Rotor of a vane pump's second stage, which also distributes the pump's oil. Datum: shaft axis and the rear cover's face; forward is positive.
- Stage: 0 to 35 mm between iron faces, 60 mm bore centred 5 mm below the shaft, sealed at the top by an oil film.
- Two opposed vanes, 7.92 mm thick and 27 mm high, with 10 mm stroke.
- Plain 24 mm bearings: 35 to 49 mm and −15 to 0. Gas load 210 N over both.
- Drive: two 4 mm pins at 7 mm radius, in line with the vanes, reach back to 41.5 mm. 2.5 N·m, 1,400 rpm.
- Lip seal for a 12 mm shaft, −22 to −15 mm.
- An oil valve with an M8 × 1 thread, 8.5 mm deep, seats at −23 mm and delivers oil at its centre.
- Vacuum draws the oil at about 9 m/s. Both bearings need it, and the stage about 2.5 mL/s, by a groove in the cover's face that starts at the journal.
- Yearly: 3,000.

Oil has to get from a valve at the tail to two bearings and the stage, so the rotor is its own pipe. A 3 mm bore in the stub leads to a 2 mm side hole just behind the rear journal. From there oil reaches the rear bearing and a 4 mm oilway at 8.5 mm radius, which runs the length of the rotor to the middle bearing. The oilway passes 2.5 mm beside the vane slot.

A 0.6 mm jet meters the stage's share: 0.28 mm² × 9 m/s = 2.5 mL/s. It opens into a shallow groove in the rear journal that leads to the cover's groove.

The 49.94 mm drum leaves 0.03 mm at the top of the bore. I turn it from 42CrMo4, broach the 8 mm slot, then nitride and grind, because vanes, bearings and seal all rub on it.

The pin sockets are 4.2 mm wide, so the pins turn this rotor without pulling it off its own bearings. The stub is 12 mm for the seal and ends in an M8 × 1 thread with a relief at the shoulder.

CAD program (OpenSCAD, mm):

```openscad
// Second rotor.

$fn = 96;
eps = 0.01;

ROTOR_D = 50;
JOURNAL_D = 24;
END_PLAY = 0.05;
TOP_GAP = 0.03;
JOURNAL_PLAY = 0.03;
UNDERCUT_D = 23.4;  // for the grinding wheel, at the root of each journal
UNDERCUT_W = 1.5;
MIDDLE_T = 28;
SECOND_L = 35;
REAR_T = 22;
STUB_D = 12;
OILWAY_R = 8.5;  // through the second rotor, beside its slot, to the middle bearing
OILWAY_D = 4;
JET_D = 0.6;  // it passes 2.5 mL/s, along a groove in the rear journal to the one in the cover's face
JET_Z = -7.5;
JET_FLOOR = 11.4;
JET_END = -2.3;
VENT_W = 3;
JOURNAL_L = MIDDLE_T / 2 - 0.5;
DRIVE_PIN_R = 7;
DRIVE_PIN_D = 4;
VANE_T = 8;
SLOT_RUNOUT = 1.5;  // the slot runs on into the undercuts, so that oil gets out past the ends of the vanes
SLOT_R = 0.5;
STUB_Z = -REAR_T - 1;
STUB_THREAD = 8;
STUB_THREAD_L = 7;
STUB_END = STUB_Z - STUB_THREAD_L;
STUB_RELIEF_D = STUB_THREAD - 1.6;
STUB_RELIEF_W = 1.6;

// Rotations that point a drill along its hole
UP = [0, 0, 0];
DOWN = [180, 0, 0];
FROM_TOP = [90, 0, 0];

module drill(place, along, d, depth) {
    point = d / 2 * tan(20);
    translate(place) rotate(along) rotate_extrude()
        polygon([[0, -eps], [d / 2, -eps], [d / 2, depth], [0, depth + point]]);
}

// Half section of a groove
module groove(root, z, width) {
    translate([root / 2, z]) square([2, width]);
}

function rotor_outline(length) =
    let (r = (JOURNAL_D - JOURNAL_PLAY) / 2,
         drum_r = ROTOR_D / 2 - TOP_GAP,
         z0 = END_PLAY / 2,
         z1 = length - END_PLAY / 2,
         end = length + JOURNAL_L)
    [[r - 0.5, -JOURNAL_L], [r, -JOURNAL_L + 1], [r, z0],
     [drum_r, z0], [drum_r, z1],
     [r, z1], [r, end - 1], [r - 0.5, end]];

function stub_outline() =
    let (r = STUB_D / 2)
    [[STUB_THREAD / 2 - 0.7, STUB_END], [STUB_THREAD / 2, STUB_END + 0.7], [STUB_THREAD / 2, STUB_Z],
     [r - 0.5, STUB_Z], [r, STUB_Z + 1], [r, -JOURNAL_L]];

module rotor_body(length) {
    rotate_extrude() difference() {
        polygon(concat([[0, STUB_END]], stub_outline(), rotor_outline(length), [[0, length + JOURNAL_L]]));
        for (z = [END_PLAY / 2 - UNDERCUT_W, length - END_PLAY / 2])
            groove(UNDERCUT_D, z, UNDERCUT_W);
        groove(STUB_RELIEF_D, STUB_Z - STUB_RELIEF_W, STUB_RELIEF_W);
    }
}

module vane_slot(length) {
    rotate([90, 0, 90]) linear_extrude(ROTOR_D + 2, center = true)
        translate([0, length / 2]) offset(r = SLOT_R)
            square([VANE_T - 2 * SLOT_R, length + 2 * SLOT_RUNOUT - 2 * SLOT_R], center = true);
}

module jet_groove() {
    hull() for (z = [JET_Z, JET_END])
        translate([0, JET_FLOOR, z]) rotate([-90, 0, 0]) cylinder(d = VENT_W, h = 1);
}

module second_rotor_holes() {
    // drive pin sockets
    for (u = [-DRIVE_PIN_R, DRIVE_PIN_R])
        drill([u, 0, SECOND_L + JOURNAL_L], DOWN, DRIVE_PIN_D + 0.2, 9);
    // oilway
    drill([0, OILWAY_R, SECOND_L + JOURNAL_L], DOWN, OILWAY_D, 38);
    drill([0, OILWAY_R, -JOURNAL_L], UP, OILWAY_D, 24.5);
    // stub's bore
    drill([0, 0, STUB_END], UP, 3, -JOURNAL_L - STUB_END);
    // stub's outlet
    drill([0, STUB_D / 2, -JOURNAL_L - 1.5], FROM_TOP, 2, STUB_D / 2);
    // oil jet
    drill([0, JET_FLOOR, JET_Z], FROM_TOP, JET_D, 1.5);
}

difference() {
    rotor_body(SECOND_L);
    vane_slot(SECOND_L);
    jet_groove();
    second_rotor_holes();
}
```
